Middle section of an IP67 servo case. Millimetres; z from the servo's base, x from its middle, y = 0 unless given.
- Outline flush with its neighbours: 40 x 20, corners bevelled 1.6.
- Cap meets it at z 22 (recess 38.15 x 18.15, 1.6 deep), cover at z 7 (spigot 38.1 x 18.1, 1.6 high); 0.6 O-rings.
- Motor 16 x 17: x 8.9, front z 20.8, nose 6, M2 threads at y ±6. It needs cooling.
- Its 3.5 pinion, up to z 24.4, drives a 14.4 wheel at x 0.5, z 22.75 to 23.75.
- Bearing 13 x 3.5: x -10.25, top z 22.4, 370 N.
- Bushes: 4.5 at x 0.5, mouth z 22.4; 3.5 at x 9.5, mouth z 27.6, inside a turning 6.9 hub above z 24.15.
- Sensor board 10 x 16.2: top z 16.2, open below, M2 studs at x -12.55, y ±4.8; the magnet above it reaches z 17.8.
- M2 screws pass at ±17.4, ±7.4; M1.6 screws hold at x -3.7, y ±7.9.

The part has to line up three shafts and carry off the motor's heat, so I mill it from 6061-T6 bar and anodise it.

The bush at x 9.5 sits almost over the motor pinion. A 6.4 mm tower bridges the pinion and leaves 0.25 mm inside the turning hub. Its roof is 2.7 mm thick and holds the bush's seat. The recess for the 14.4 mm wheel runs under that roof, so the wheel meets the pinion through a slot.

The motor stands in a 16.1 mm cradle, centred by its nose and held by two countersunk screws from above. Outside, six grooves 0.4 mm deep add over a quarter to the surface; behind them the cradle's wall is still 1.55 mm.

A spigot on top and a rebate below have 0.025 mm of room a side in their neighbours. The rebate is wider at its mouth, which makes a 0.45 x 0.85 mm gland for the O-ring. A ledge under the bearing takes the sensor board, with a slot through it for the magnet.

CAD program (CadQuery, mm):

```python
"""Middle case."""

import math
import cadquery as cq

LENGTH = 40
WIDTH = 20
BEVEL = 1.6  # upright corners
GROOVES, GROOVE_PITCH, GROOVE_W, GROOVE_DEPTH = 7, 2.5, 1.3, 0.4
UPPER_SEAM = 22
GROOVE_TOPS = [UPPER_SEAM - k * GROOVE_PITCH for k in range(GROOVES)]
LOWER_SEAM = GROOVE_TOPS[-1]
SPIGOT_INSET, SPIGOT_H, SPIGOT_R = 0.95, 1.6, 1.6
SKIRT_INSET, SKIRT_LEAD_IN, GLAND_H = 0.5, 0.2, 0.85
PILOT_PLAY = 0.025
LEAD_IN = 0.3
DECK = UPPER_SEAM + SPIGOT_H
COVER_TOP = LOWER_SEAM + SPIGOT_H
M1_6 = (1.6, 0.35, 1.25)  # diameter, pitch, drill
M2_D, M2_CLEAR = 2, 2.2
CASE_SCREWS = [(i * 17.4, j * 7.4) for i in (-1, 1) for j in (-1, 1)]
TOP_SCREWS = [(-3.7, j * 7.9) for j in (-1, 1)]
TOP_THREAD = 4.5
MODULE_A, MOTOR_PINION_TEETH, WHEEL_A_TEETH = 0.3, 9, 47
MODULE_B, PINION_B_TEETH, WHEEL_C_TEETH = 0.4, 10, 35
MODULE_C, PINION_C_TEETH, OUTPUT_WHEEL_TEETH = 0.5, 10, 33
CENTRE_X = 0.5  # gears A and C
OUTPUT_X = CENTRE_X - MODULE_C * (OUTPUT_WHEEL_TEETH + PINION_C_TEETH) / 2
FAR_X = CENTRE_X + MODULE_B * (WHEEL_C_TEETH + PINION_B_TEETH) / 2  # gear B
MOTOR_X = CENTRE_X + MODULE_A * (WHEEL_A_TEETH + MOTOR_PINION_TEETH) / 2
FINE_FIT = 0.01
DECK_INSERT = (4.5, 2.1)  # outer diameter, seat depth
FAR_INSERT = (3.5, 1.8)
RECESS_Z = 22.4
TOWER_D, TOWER_TOP, TOWER_SLOT_H = 6.4, 27.6, 2.5
BEARING_OUTER, BEARING_WIDTH = 13, 3.5  # size 686, one in the deck and one in the cap
LOWER_Z = RECESS_Z - BEARING_WIDTH
RING_RELIEF_D, RING_RELIEF_H = 11.2, 0.3  # clears the lower bearing's inner ring and cage
ROOM_L, ROOM_W, SCREW_BOSS_R = 37, 16.6, 1.55
CENTRE_ROOM_R = 7.45
DECK_UNDERSIDE = 20.8
BAY_END, BAY_R, SENSOR_LEDGE, MAGNET_BAY_L, MAGNET_BAY_W = -0.8, 2.6, 16.2, 10, 5.8
NOSE_D = 6
NOSE_SEAT = 1
CRADLE_D, PINION_ROOM_D, PINION_ROOM_TOP = 16.1, 4, RECESS_Z + TOWER_SLOT_H
MOTOR_SCREWS = [(0, j * 6) for j in (-1, 1)]
MOTOR_SINK_D = 4.9
STANDOFFS = [(-2.3, j * 4.8) for j in (-1, 1)]


def level(z):
    return cq.Workplane("XY", origin=(0, 0, z))


def shifted(points, x):
    return [(x + px, py) for px, py in points]


def case_outline(inset=0.0, rounded=False):
    """The case in plan, set in all round; rounded ones run parallel to the spigot."""
    plan = (
        cq.Sketch()
        .rect(LENGTH - 2 * inset, WIDTH - 2 * inset)
        .vertices()
        .chamfer(BEVEL - inset * (2 - math.sqrt(2)))
        .reset()
    )
    if rounded:
        plan = plan.vertices().fillet(SPIGOT_R + SPIGOT_INSET - inset).reset()
    return plan


def room(width, boss_r, corner_r, end=ROOM_L / 2):
    """A pocket from X = -ROOM_L / 2 to X = end that leaves a boss at each case screw."""
    return (
        cq.Sketch()
        .push([((end - ROOM_L / 2) / 2, 0)])
        .rect(ROOM_L / 2 + end, width)
        .reset()
        .push(CASE_SCREWS)
        .circle(boss_r, mode="s")
        .reset()
        .clean()
        .vertices()
        .fillet(corner_r)
        .reset()
    )


def board_bay():
    return room(ROOM_W, SCREW_BOSS_R, BAY_R, BAY_END)


def drill_depth(pitch, depth):
    return depth + 2 * pitch


def turned(points):
    """A tool turned about Z from its half profile of (radius, z) points."""
    return cq.Workplane("XZ").polyline(points).close().revolve(360, (0, 0, 0), (0, 1, 0))


def tapped(thread, depth):
    """A blind thread over a hole with the point of a 140 degree drill."""
    diameter, pitch, drill = thread
    r, drill_r = diameter / 2, drill / 2
    bottom = -drill_depth(pitch, depth)
    tip = bottom - drill_r * math.tan(math.radians(20))
    return turned([(0, 0), (r, 0), (r, -depth), (drill_r, -depth), (drill_r, bottom), (0, tip)])


def seat(diameter, depth, lead_in=LEAD_IN):
    """A flat-bottomed bore with a lead-in."""
    r = diameter / 2
    return turned([(0, 0), (r + lead_in, 0), (r, -lead_in), (r, -depth), (0, -depth)])


def from_below(tool):
    return tool.rotate((0, 0, 0), (1, 0, 0), 180)


def skirt_rebate():
    """The lead-in, the O-ring's gland and the pilot over it, from the seam up."""
    lead_in = level(0).placeSketch(case_outline(SKIRT_INSET - SKIRT_LEAD_IN, True)).extrude(SKIRT_LEAD_IN, taper=45)
    gland = level(0).placeSketch(case_outline(SKIRT_INSET, True)).extrude(GLAND_H)
    pilot = level(0).placeSketch(case_outline(SPIGOT_INSET - PILOT_PLAY, True)).extrude(SPIGOT_H)
    return lead_in.union(gland).union(pilot)


def spigot():
    return (
        level(0)
        .placeSketch(case_outline(SPIGOT_INSET, True))
        .extrude(SPIGOT_H)
        .faces(">Z")
        .edges()
        .chamfer(LEAD_IN)
    )


def groove():
    """One groove round the case, from its top edge down."""
    core = level(-GROOVE_W).placeSketch(case_outline(GROOVE_DEPTH)).extrude(GROOVE_W)
    return level(-GROOVE_W).rect(LENGTH + 2, WIDTH + 2).extrude(GROOVE_W).cut(core)


case = level(LOWER_SEAM).placeSketch(case_outline()).extrude(UPPER_SEAM - LOWER_SEAM)
for z in GROOVE_TOPS[:-1]:
    case = case.cut(groove().translate((0, 0, z)))
case = case.union(spigot().translate((0, 0, UPPER_SEAM)))

# the tower bridges the motor pinion and carries gear B; wheel A lies in a recess that runs under its roof
case = case.union(level(DECK).center(FAR_X, 0).circle(TOWER_D / 2).extrude(TOWER_TOP - DECK))
case = case.cut(level(RECESS_Z).center(CENTRE_X, 0).circle(CENTRE_ROOM_R).extrude(TOWER_SLOT_H))
case = case.cut(seat(*DECK_INSERT).translate((CENTRE_X, 0, RECESS_Z)))
case = case.cut(seat(*FAR_INSERT).translate((FAR_X, 0, TOWER_TOP)))

# seat of the lower bearing
case = (
    case.cut(
        level(RECESS_Z)
        .center(OUTPUT_X, 0)
        .circle((BEARING_OUTER - FINE_FIT) / 2 + LEAD_IN)
        .extrude(DECK - RECESS_Z)
    )
    .cut(seat(BEARING_OUTER - FINE_FIT, BEARING_WIDTH).translate((OUTPUT_X, 0, RECESS_Z)))
    .cut(
        level(RECESS_Z)
        .center(OUTPUT_X, 0)
        .circle(RING_RELIEF_D / 2)
        .extrude(-(BEARING_WIDTH + RING_RELIEF_H))
    )
)

# underside: rebate, board bay, motor cradle
case = (
    case.cut(skirt_rebate().translate((0, 0, LOWER_SEAM)))
    .cut(level(COVER_TOP).placeSketch(board_bay()).extrude(SENSOR_LEDGE - COVER_TOP))
    .cut(
        level(SENSOR_LEDGE)
        .center(OUTPUT_X, 0)
        .rect(MAGNET_BAY_L, MAGNET_BAY_W)
        .extrude(LOWER_Z - SENSOR_LEDGE)
        .edges("|Z")
        .fillet(BAY_R)
    )
    .cut(from_below(seat(CRADLE_D, DECK_UNDERSIDE - COVER_TOP)).translate((MOTOR_X, 0, COVER_TOP)))
    .cut(from_below(seat(NOSE_D, NOSE_SEAT)).translate((MOTOR_X, 0, DECK_UNDERSIDE)))
    .cut(
        level(DECK_UNDERSIDE)
        .center(MOTOR_X, 0)
        .circle(PINION_ROOM_D / 2)
        .extrude(PINION_ROOM_TOP - DECK_UNDERSIDE)
    )
)

# screw holes
case = case.cut(
    level(SENSOR_LEDGE)
    .pushPoints(shifted(STANDOFFS, OUTPUT_X))
    .circle(M2_D / 2)
    .extrude(LOWER_Z - SENSOR_LEDGE)
)
case = case.cut(level(LOWER_SEAM).pushPoints(CASE_SCREWS).circle(M2_CLEAR / 2).extrude(DECK - LOWER_SEAM))
for x, y in TOP_SCREWS:
    case = case.cut(tapped(M1_6, TOP_THREAD).translate((x, y, DECK)))
for x, y in shifted(MOTOR_SCREWS, MOTOR_X):
    case = case.cut(seat(M2_CLEAR, DECK - DECK_UNDERSIDE, (MOTOR_SINK_D - M2_CLEAR) / 2).translate((x, y, DECK)))

result = case
```
